Design the upright that carries both arms of a mobile treatment machine. It's welded between a deck and a roof 1,208.5 mm above it. Heights below are from the deck.

Two bearing blocks, 100 mm wide, bolt flat to its front with eight M10 screws put in from behind: 28 mm either side of the middle, at 749, 784, 966 and 1,032. A hexagon key must pass through at 875 on the middle line to reach an M16 cap screw. A sheet liner is held by M5 screws on the far side, 58 mm behind the front face, at 746 and 1,070.

The arms put 1.1 kN m on it, tipping forward. A point 1,060 mm ahead may droop 5 mm. Behind the front face there's 115 mm of room, and 180 mm across. It stands indoors; 100 a year.

The blocks want a flat front and the screws want access from behind, so an open channel suits better than a closed tube. I laser-cut it from 6 mm S355 and bend two legs back, 120 mm wide and 90 deep. With a 9 mm inside bend radius the web stays flat to 45 mm either side, and the M10 heads reach only 36.

The section has a second moment of 1.39 million mm4. If the deck alone held it, 1.1 kN m would stress the leg tips to 47 MPa. The slope at 875 mm up would be 0.0033, so the droop is 3.5 mm at 1,060 mm, inside the 5. The roof weld reduces that.

The block holes are 11 mm. A 36 mm hole at 875 passes the key and the 24 mm screw head. Two M5 threads in the far leg take the liner's screws.

The model, in CadQuery:

```python
"""Mast. z counts from the floor, 130 below the deck's top; the front face lies at x = 1060, +x runs to the back and +y to the far side."""

import cadquery as cq

ISO_Z = 1005
DECK_Z = 130
SKIN = 1.5
PANEL_TOP = 1343
ROOF_T = 3
ROOF_Z = PANEL_TOP - SKIN
MAST_X, MAST_HALF, MAST_DEPTH, MAST_T, MAST_R = 1060, 60, 90, 6, 9
LINER_Z = (836, 1240)
FAR_LINER_X = 1078
BLOCK_GAP = 74
UPPER_BLOCK_H = 100
LOWER_BLOCK_H = 69
BLOCK_BOLTS = {h: [(y, z) for y in (-28, 28) for z in (17, h - 17)] for h in (UPPER_BLOCK_H, LOWER_BLOCK_H)}
CLEAR = {3: 3.4, 4: 4.5, 5: 5.5, 6: 6.6, 8: 9, 10: 11, 12: 13.5, 16: 17.5}

MAST_BOLTS = [(y, ISO_Z + s * (BLOCK_GAP + z)) for s, h in ((1, UPPER_BLOCK_H), (-1, LOWER_BLOCK_H)) for y, z in BLOCK_BOLTS[h]]
FAR_LINER_SCREWS = [(FAR_LINER_X + 40, z) for z in (LINER_Z[0] + 40, LINER_Z[1] - 40)]

top = ROOF_Z - ROOF_T
height = top - DECK_Z

inside = (
    cq.Workplane("XY", origin=(MAST_X + MAST_T, 0, DECK_Z))
    .box(MAST_DEPTH - MAST_T, 2 * (MAST_HALF - MAST_T), height, centered=(False, True, False))
    .edges("|Z and <X")
    .fillet(MAST_R)
)
part = (
    cq.Workplane("XY", origin=(MAST_X, 0, DECK_Z))
    .box(MAST_DEPTH, 2 * MAST_HALF, height, centered=(False, True, False))
    .edges("|Z and <X")
    .fillet(MAST_R + MAST_T)
    .cut(inside)
)

front = cq.Workplane("YZ", origin=(MAST_X, 0, 0))
far_side = cq.Workplane("XZ", origin=(0, MAST_HALF, 0))
part = part.copyWorkplane(front).pushPoints(MAST_BOLTS).circle(CLEAR[10] / 2).cutBlind(MAST_T)
part = part.copyWorkplane(front).pushPoints([(0, ISO_Z)]).circle(36 / 2).cutBlind(MAST_T)  # the key reaches the M16 cap screw here
part = part.copyWorkplane(far_side).pushPoints(FAR_LINER_SCREWS).circle(5 / 2).cutBlind(MAST_T)

result = part
```
